- Encloses and carries the drive pulley at one end of a linear module. Datum: pulley axis (y across the module), mid-width.
- Frame: end face at x +31, 145 mm wide, top at z +32; machine base at z −33, kept clear. M5 threads at y ±57.5, z ±25; 4 mm pins at y ±45, z −26, standing out 6 mm.
- Pulley: flanges 55 mm in diameter, hub to y ±41. A 70 mm belt leaves toward the frame, above and below. A new belt's end must find its way round.
- Bearings 42 x 12 mm at y ±41 to ±53, with DIN 472 rings outside.
- Gearbox on either side: 48 mm spigot, 5 mm deep; four M5 on a 45 mm square.
- Soft cap in the pilot bore of the other side: 48 mm, 5 mm deep; its ring barb, 48.8 mm in diameter, snaps into a groove at the bore's floor.
- Two 10 mm buffers at y ±54, z +11, facing the frame.
- Belt pull up to 3.7 kN toward the frame; torque 32.5 Nm.
- 1,500 a year.

Seen along the pulley axis, this is a block with a round hole. It is sawn from a hollow 6061-T6 extrusion, 62 x 64 mm, which saves drilling out the bore and needs no casting tool. At 64 mm it stays 1 mm clear of the machine base.

Both 42 mm seats are bored in one pass, so they line up. Between them the bore opens to a 58 mm chamber, 82 mm long. That clears the pulley's flanges by 1.5 mm, and its round wall leads a new belt's end about the pulley. The mouth toward the frame is as wide as the chamber, so the pulley goes in from there.

Both sides get the same pilot bore and M5 threads, for a gearbox on either hand. The threads are only 9 mm deep, because the long frame screws cross behind them. One pin sits in a reamed hole and places the housing; the other sits in a 5 mm long slot and only levels it, so the pins can't fight over their spacing.

CAD program (build123d, mm):

```python
"""Drive housing."""

from build123d import *

def both(*offsets):
    return sorted(side * offset for offset in offsets for side in (-1, 1))


def grid(xs, ys):
    return [(x, y) for x in xs for y in ys]


PITCH = {4: 0.7, 5: 0.8, 6: 1, 8: 1.25}
CLEAR = {4: 4.5, 5: 5.5, 6: 6.6, 8: 9}
RUN_OUT = 2.5  # pitches of core hole under a blind thread
CHAMFER = 0.5
WIDTH = 145
AXIS_Z = 33
PORT_Y = 57.5
PORT_DZ = 25
PIN_D = 4
PIN_SEAT = 7
PIN_Y = 45
PIN_Z = 7
HOUSING_L, HOUSING_R, END_H = 62, 1, 64
PILOT_D, PILOT_H, FLANGE_HOLES, FLANGE_THREAD = 48, 5, 45, 9  # both flanges are faced after anodising, and so bright
CAP_GROOVE_D, CAP_GROOVE_W = 49.2, 1.85  # at the pilot's floor
CHAMBER_D, MOUTH_R = 58, 6.5  # the round chamber leads a new belt's end about the pulley
HEAD_SEAT_D, HEAD_SEAT = 9.5, 5
PIN_SLOT_L = PIN_D + 1  # the near pin places the housing; the far one, in a slot, only levels it
DRIVE_BEARING, BEARING_Y = (20, 27, 42, 12), 41  # 6004-2Z: bore, inner ring, outside, width
BORE_RING = (44.5, 1.85, 1.75, 36)  # DIN 472 42: groove diameter and width, thickness, free edge
RING_Y = BEARING_Y + DRIVE_BEARING[3]
BUFFER_D = 10
BUFFER_IN = 6
BUFFER_Y = 54
BUFFER_DZ = 11
GLUE_PLAY = 0.1
BASE, TOP = (Align.CENTER, Align.CENTER, Align.MIN), (Align.CENTER, Align.CENTER, Align.MAX)


def drilled(d, depth):
    """Blind holes with the drill's point, at the current places."""
    Hole(d / 2, depth)
    with Locations((0, 0, -depth)):
        Cone(0, d / 2, 0.3 * d, align=TOP, mode=Mode.SUBTRACT)


def tapped(d, depth, fine=None):
    """Blind threads at the current places."""
    pitch = fine or PITCH[d]
    Hole(d / 2, depth)
    drilled(d - pitch, depth + RUN_OUT * pitch)


def reamed(d, depth):
    """Blind H7 holes at the current places."""
    Hole(d / 2, depth)
    drilled(round(d - 0.2, 1), depth + 1)


def housing_section(stock=0):
    """The extrusion; stock is left in the bore and on the face that meets the frame."""
    with BuildSketch() as section:
        with Locations((stock / 2, 0)):
            Rectangle(HOUSING_L + stock, END_H)
        fillet(section.vertices().group_by(Axis.X)[0], HOUSING_R)
        Circle(DRIVE_BEARING[2] / 2 - stock, mode=Mode.SUBTRACT)  # housing seats 6004, H7
    return section.sketch


section = Plane.XZ * housing_section()
with BuildPart() as housing:
    extrude(section, WIDTH / 2, both=True)
    with Locations(Plane.XZ):
        Cylinder(CHAMBER_D / 2, 2 * BEARING_Y, mode=Mode.SUBTRACT)
    with BuildSketch(Plane.YZ):
        RectangleRounded(2 * BEARING_Y, CHAMBER_D, MOUTH_R)
    extrude(amount=HOUSING_L / 2, mode=Mode.SUBTRACT)
    for flange in (Plane.XZ, Plane.ZX):
        with Locations(flange.offset(RING_Y)):
            Cylinder(BORE_RING[0] / 2, BORE_RING[1], align=BASE, mode=Mode.SUBTRACT)
        with Locations(flange.offset(WIDTH / 2)):
            Hole(PILOT_D / 2, PILOT_H)
            with Locations((0, 0, -PILOT_H)):
                Cylinder(CAP_GROOVE_D / 2, CAP_GROOVE_W, align=BASE, mode=Mode.SUBTRACT)
                Cone(DRIVE_BEARING[2] / 2, DRIVE_BEARING[2] / 2 + CHAMFER, CHAMFER, align=TOP, mode=Mode.SUBTRACT)
            with GridLocations(FLANGE_HOLES, FLANGE_HOLES, 2, 2):
                tapped(5, FLANGE_THREAD)
    with Locations(Plane.YZ.offset(-HOUSING_L / 2)), GridLocations(2 * PORT_Y, 2 * PORT_DZ, 2, 2):
        Hole(CLEAR[5] / 2)
        Hole(HEAD_SEAT_D / 2, HEAD_SEAT)
    with Locations(Plane.YZ.offset(HOUSING_L / 2)):
        with Locations(*grid(both(BUFFER_Y), [BUFFER_DZ])):
            Hole((BUFFER_D + GLUE_PLAY) / 2, BUFFER_IN)
        with Locations((-PIN_Y, PIN_Z - AXIS_Z)):
            reamed(PIN_D, PIN_SEAT)
    with BuildSketch(Plane.YZ.offset(HOUSING_L / 2)), Locations((PIN_Y, PIN_Z - AXIS_Z)):
        SlotOverall(PIN_SLOT_L, PIN_D)
    extrude(amount=-PIN_SEAT, mode=Mode.SUBTRACT)

result = housing.part
```
